- Closes the underside of a quadcopter's body against rain and dust; 150 a year. It carries only itself, in sun and propeller wash.
- Datum: body centre, underside of the frame plate; x sideways, y lengthwise.
- Frame plate: 3 thick, its edge 14 inside the outline (±75, ±196), (±161, ±86), (±136, 0).
- Canopy skirt: inner face 2 to 4 inside that outline; the shell goes within. Its lower edge is 54 up at the sides and the tail and 32 up at the nose, but 63 up past the arms. A top plate lies 63 up.
- Four 40 mm arms on the diagonals, axes 33 up, lowered in from above after the shell is on.
- Four pads bear on the plate from below: 63 wide, 86 to 161 out on each diagonal. Lobes: radius 14.5 at 144 out, 38 toward the side; radius 7.5 at 160 out, 22 toward nose or tail.
- M3 screws: (±110, 0), (±22, ±172), (±58, 0), (0, ±58), (-3, 90), (27, 90). M4: (±55, ±168).
- Openings: plug with its latches and screw heads, 66 x 26 at (0, 125); button 12 at (0, 152); aerials 6 at (±55, 140); 9 mm grommet at (37, -154).

The shell is a shallow tray with no load to carry, so I form it from 3 mm ASA sheet, which stands sunlight. Floor and walls together have 1.8 times the floor's area, so the sheet thins as it is drawn: the floor stays near 3 mm and the walls come out at roughly 1.5, where the model has 2 throughout. A 2 mm sheet would leave them about 1. One raised tool is enough for 150 a year, and 3 degrees of draft let the sheet come off it.

The floor lies flat under the frame plate and is clamped there by the plate's own screws. Its bottom edge is rounded to 5 mm outside and 3 inside, which just clears the plate's edge.

The walls rise to 62 mm, 1 mm short of the top plate, and stay about 1 mm inside the canopy's skirt at the rim. Below a band along the rim they step in by 1 mm.

Each arm gets a 42 mm notch, open at the top so that the arm can be lowered in. The floor's four windows follow the pads with 0.7 mm to spare, so the pads bear on the plate and not on plastic. The router cuts windows and notches; the screw holes are drilled in a jig.

A bare notch would let rain and dust in over its arm, through a gap 42 mm wide and 10 mm high up to the top plate, with 1 mm round the tube, and the canopy's skirt ends too high to cover it. So I close each notch with a filler of soft closed-cell foam, 8 mm thick, with a groove 5 mm deep for the wall and a 38 mm hole, slit at the bottom so that it goes over the tube. It is put on before the arm is lowered, and slides down the notch's edges with it. It stands 64 mm up, so that the top plate squeezes it, and runs on 25 mm along the rim toward nose or tail, where the skirt leaves a 1 mm slot. At both ends of the filler the skirt's edge comes down past it, to 59 mm up at the end toward the side. There the foam outside the wall is cut off below that edge, so that it doesn't hold the canopy up.

The part in CadQuery (millimetres):

```python
"""Lower shell. Heights are from the ground: the frame plate's underside, the brief's datum, is at z = BOTTOM_Z = 582."""

import math
import cadquery as cq

SIDES = (1, -1)
CLEAR = {3: 3.4, 4: 4.5, 5: 5.5, 6: 6.6}


def corners(x, y, about=(0, 0)):
    return [(about[0] + i * x, about[1] + j * y) for i in SIDES for j in SIDES]


def polar(radius, degrees):
    return radius * math.cos(math.radians(degrees)), radius * math.sin(math.radians(degrees))


def turned(point, degrees):
    (x, y), (c, s) = point, polar(1, degrees)
    return x * c - y * s, x * s + y * c


ARM_Z = 615
ARM_ANGLES = (45, 135, 225, 315)
SPIN = (1, -1, 1, -1)
PLATE_T = 3
CLAMP_H = 30
CLAMP_AT, BOLT_Y = (92, 154.5), 25.5
BOTTOM_Z, TOP_Z = ARM_Z - CLAMP_H - PLATE_T, ARM_Z + CLAMP_H
STANDOFFS = [(110, 0), (-110, 0), *corners(22, 172)]
PILLAR_X = 55
PILLAR_Y = 168
PILLARS = corners(PILLAR_X, PILLAR_Y)
POWER_HOLES = corners(41, 41)
POWER_POSTS = [turned(p, 45) for p in POWER_HOLES]
TERMINALS = [(12, 42), (-12, 42)]
MAIN_PLUG = (0, 125)
BUTTON, AERIALS = (0, 152), [(s * 55, 140) for s in SIDES]
SENSOR = (TERMINALS[0][0], 90)
SENSOR_EAR = 15
SENSOR_POSTS = [(SENSOR[0] + s * SENSOR_EAR, SENSOR[1]) for s in SIDES]
CAMERA_LEAD = (37, -154)
PLATE_GROMMET_D = 9
PLAN = [(75, -196), (161, -86), (136, 0), (161, 86), (75, 196)]
SHELL_WALL, DRAFT = 2, 3
TUB_Z, TUB_RIM_Z, TUB_INSET, TUB_NOTCH = BOTTOM_Z - SHELL_WALL, TOP_Z - 1, 4.6, 42
TUB_CREASE, TUB_STEP = (616, 621), 1  # under a band along its rim the lower shell steps in
SKID_X = 330
SKID_Z = 18
LEG_Y = 75
LEG_LEAN = 20
PAD_T, PAD_TO, PAD_LOBE_R = 10, 161, 7.5
PAD_Z = BOTTOM_Z - PAD_T
LEG_TOP = turned((SKID_X - (PAD_Z - SKID_Z) * math.tan(math.radians(LEG_LEAN)), LEG_Y), -45)
HANGER_X = 98
HANGER_IN = 13
BOX_FRONT = -142
BOX_REAR = 82
HANGERS = [(s * HANGER_X, y) for y in (BOX_FRONT + HANGER_IN, BOX_REAR - HANGER_IN) for s in SIDES]
PAD_HANGERS = [turned((x, abs(y)), -ARM_ANGLES[0]) for x, y in HANGERS[::2]]  # two threads in each pad for the battery box's hangers; the pad's small lobe is round the first


def plan(inset, radius):
    outline = (
        cq.Workplane("XY")
        .polyline([*PLAN, *[(-x, y) for x, y in PLAN[::-1]]])
        .close()
        .offset2D(-inset, "intersection")
        .val()
    )
    return outline.fillet2D(radius, outline.Vertices())


def leaning(height):
    return height * math.tan(math.radians(DRAFT))


def tub_form(inset, top):
    levels = zip((TUB_Z + inset, *TUB_CREASE, top), (TUB_STEP, TUB_STEP, 0, 0))
    sections = [
        plan(TUB_INSET + inset + step + leaning(TUB_RIM_Z - z), 12 - inset).moved(cq.Location((0, 0, z)))
        for z, step in levels
    ]
    form = cq.Workplane(obj=cq.Solid.makeLoft(sections, True))
    return form.faces("<Z").edges().fillet(5 - inset)


def pad_outline(margin):
    """The leg pad, seen from above on the first arm."""
    start, side = CLAMP_AT[0] - 6, BOLT_Y + 6
    leg_x, (lobe_x, lobe_y) = LEG_TOP[0], PAD_HANGERS[0]
    leg_corners = cq.selectors.BoxSelector((leg_x - 14, -side - 1, -1), (leg_x + 14, -side + 1, 1))
    lobe_corners = cq.selectors.BoxSelector((PAD_TO - 2, lobe_y - 8, -1), (PAD_TO + 1, lobe_y + 8, 1))
    return (
        cq.Sketch()
        .push([((start + PAD_TO) / 2, 0)])
        .rect(PAD_TO - start, 2 * side)
        .reset()
        .vertices()
        .fillet(6)
        .reset()
        .push([LEG_TOP])
        .circle(14.5)
        .reset()
        .push([(lobe_x, lobe_y)])
        .circle(PAD_LOBE_R)
        .reset()
        .clean()
        .vertices(leg_corners)
        .fillet(7)
        .reset()
        .vertices(lobe_corners)
        .fillet(7)
        .reset()
        .wires()
        .offset(margin)
        .reset()
        .clean()
    )


TUB_HOLES = [(STANDOFFS, CLEAR[3]), (POWER_POSTS + SENSOR_POSTS, CLEAR[3]), (PILLARS, CLEAR[4]), (AERIALS, CLEAR[6]), ([CAMERA_LEAD], PLATE_GROMMET_D)]

part = tub_form(0, TUB_RIM_Z).cut(tub_form(SHELL_WALL, TUB_RIM_Z + 10))

below = (0, 0, TUB_Z - 1)
window = cq.Workplane("XY", origin=below).placeSketch(pad_outline(0.7)).extrude(5)
for angle, spin in zip(ARM_ANGLES, SPIN):
    handed = window if spin > 0 else window.mirror("XZ")
    part = part.cut(handed.rotate((0, 0, 0), (0, 0, 1), angle))
part = part.cut(cq.Workplane("XY", origin=below).center(*MAIN_PLUG).rect(74, 31).extrude(5).edges("|Z").fillet(6))
part = part.cut(cq.Workplane("XY", origin=below).center(*BUTTON).circle(9).extrude(5))

for points, d in TUB_HOLES:
    part = part.cut(cq.Workplane("XY", origin=below).pushPoints(points).circle(d / 2).extrude(5))

for angle in ARM_ANGLES:  # a slit foam filler closes each notch round its tube
    across = cq.Plane(origin=(*polar(160, angle), ARM_Z), xDir=(0, 0, 1), normal=(*polar(1, angle), 0))
    notch = (
        cq.Workplane(across)
        .moveTo(0, -TUB_NOTCH / 2)
        .threePointArc((-TUB_NOTCH / 2, 0), (0, TUB_NOTCH / 2))
        .lineTo(40, TUB_NOTCH / 2)
        .lineTo(40, -TUB_NOTCH / 2)
        .close()
        .extrude(30)
    )
    part = part.cut(notch)

result = part
```
